Please design the propeller that turns anticlockwise, seen from above, on a four-rotor toy aircraft. We need 400,000 a year.

Datum: the motor's front face, z = 0, on the shaft's axis.

- The shaft is 0.8 mm in diameter and ends at z = 4.
- A fixed collar round it has its top at z = 1, with a 3.5 mm hole. Outside the hole, stay above z = 1.
- The next rotor's axis is 32 mm away, and its disc is the same size as yours.
- Nothing may stand above z = 10.

It must lift 3.3 g in hover at about 0.1 mN·m. At full speed, 47,000 rpm, the motor can give 0.2 mN·m, and we hope for 6 g. Owners fit and remove it by hand, and it will hit walls and furniture. It is used indoors, in the dry.

With axes 32 mm apart, a 29.8 mm diameter leaves 2.2 mm between discs and uses nearly all the width for lift. PA6 suits blades that strike things: it bends and recovers. Injection moulding gives the twisted blades in one shot.

The two blades fall from 23° at the root to 14° at the tip, because the tip moves faster. The chord is widest at 4.8 mm, 10 mm out. Blades are about 0.6 mm thick there, and thicken toward the 3 mm hub, where bending is greatest. Edges are 0.24 mm and blunt, easier to fill than sharp ones.

The hub pushes on. Its blind bore is 0.75 mm, ±0.03 mm, so even the widest grips the 0.8 mm shaft by 0.02 mm. It takes 3.5 mm of shaft and stops on its end, which leaves the hub's foot 0.5 mm above the motor. A small lead-in helps fitting. The blade plane is then at z = 3.55, clear of the collar.

CAD program (FreeCAD, mm):

```python
"""Propeller CCW.

z = 0 is the plane of the blades, 3.55 above the motor's front face.
COLLAR_Z, BLADE_Z and MOTOR_Z are heights above the floor that the aircraft stands on.
"""

import math
import FreeCAD as App
import Part
from FreeCAD import Vector

DRAFT = 1
COLLAR_Z = 16
COLLAR_ROOF = 1
BLADE_Z = 18.55
HUB_D, HUB_TOP, HUB_FOOT, HUB_BAND = 3, 2.3, -3.05, 0.8
DIMPLE_D, DIMPLE_DEPTH = 0.9, 0.2
HUB_BORE, HUB_MOUTH = 0.75, 1.1
BLADE_EDGE, BLADE_CAMBER = 0.24, 0.035
BLADE_ROWS = ((0.6, 2.8, 23, 2), (1.4, 2.9, 23, 1.3), (2.2, 3.05, 22, 0.9), (3, 3.3, 21, 0.76), (4, 3.6, 20, 0.7), (6, 4.25, 18, 0.62), (8, 4.7, 16, 0.6),
              (10, 4.8, 15, 0.6), (11.8, 4.45, 14, 0.6), (13.2, 3.65, 14, 0.55), (14.1, 2.7, 14, 0.48), (14.6, 1.8, 14, 0.4), (14.9, 0.8, 14, 0.3))
MOTOR_Z = COLLAR_Z - COLLAR_ROOF
SHAFT_PROUD = 4


def slope(degrees):
    return math.tan(math.radians(degrees))


def post(d, z0, z1, draft=DRAFT):
    """A round post or core pin on the z axis: d across at z0, and narrower toward z1 by its draft."""
    height = abs(z1 - z0)
    return Part.makeCone(d / 2, d / 2 - height * slope(draft), height, Vector(0, 0, z0), Vector(0, 0, z1 - z0))


def spline(*points):
    curve = Part.BSplineCurve()
    curve.interpolate(list(points))
    return curve.toShape()


def blade_section(radius, chord, angle, thickness):
    """A cambered section with a blunt edge; the leading edge, at +y, stands higher."""
    y, z = chord / 2 * math.cos(math.radians(angle)), chord / 2 * math.sin(math.radians(angle))
    edge, camber = BLADE_EDGE / 2, BLADE_CAMBER * chord
    trailing_top, trailing_bottom = Vector(radius, -y, -z + edge), Vector(radius, -y, -z - edge)
    leading_top, leading_bottom = Vector(radius, y, z + edge), Vector(radius, y, z - edge)
    return Part.Wire([
        spline(trailing_top, Vector(radius, 0, camber + thickness / 2), leading_top),
        Part.LineSegment(leading_top, leading_bottom).toShape(),
        spline(leading_bottom, Vector(radius, 0, camber - thickness / 2), trailing_bottom),
        Part.LineSegment(trailing_bottom, trailing_top).toShape(),
    ])


def blade():
    # solid, not ruled, not closed, degree up to 8
    return Part.makeLoft([blade_section(*row) for row in BLADE_ROWS], True, False, False, 8)


def revolve(wire):
    return Part.Face(wire).revolve(Vector(0, 0, 0), Vector(0, 0, 1), 360)


r, shaft_end = HUB_D / 2, MOTOR_Z + SHAFT_PROUD - BLADE_Z
sides = Part.makePolygon([Vector(0, y, z) for y, z in (
    (0, HUB_TOP), (0, HUB_FOOT), (r - 0.03, HUB_FOOT), (r, -HUB_BAND), (r, HUB_BAND))])
dome = Part.Arc(Vector(0, r, HUB_BAND),
                Vector(0, r * math.cos(math.pi / 4), HUB_BAND + r * math.sin(math.pi / 4)),
                Vector(0, 0, HUB_TOP)).toShape()
hub = revolve(Part.Wire(sides.Edges + [dome]))

wing = blade()
propeller = hub.fuse([wing, wing.rotated(Vector(0, 0, 0), Vector(0, 0, 1), 180)]).removeSplitter()

# a blind bore with a lead-in; it stops on the shaft's end, 0.5 above the can
bore = HUB_BORE / 2
shaft_hole = revolve(Part.makePolygon([Vector(0, y, z) for y, z in (
    (0, HUB_FOOT), (HUB_MOUTH / 2, HUB_FOOT), (bore, HUB_FOOT + 0.3), (bore, shaft_end), (0, shaft_end), (0, HUB_FOOT))]))
propeller = propeller.cut(shaft_hole)
propeller = propeller.cut(post(DIMPLE_D, HUB_TOP, HUB_TOP - DIMPLE_DEPTH, 10))

result = propeller
Part.show(result)
```
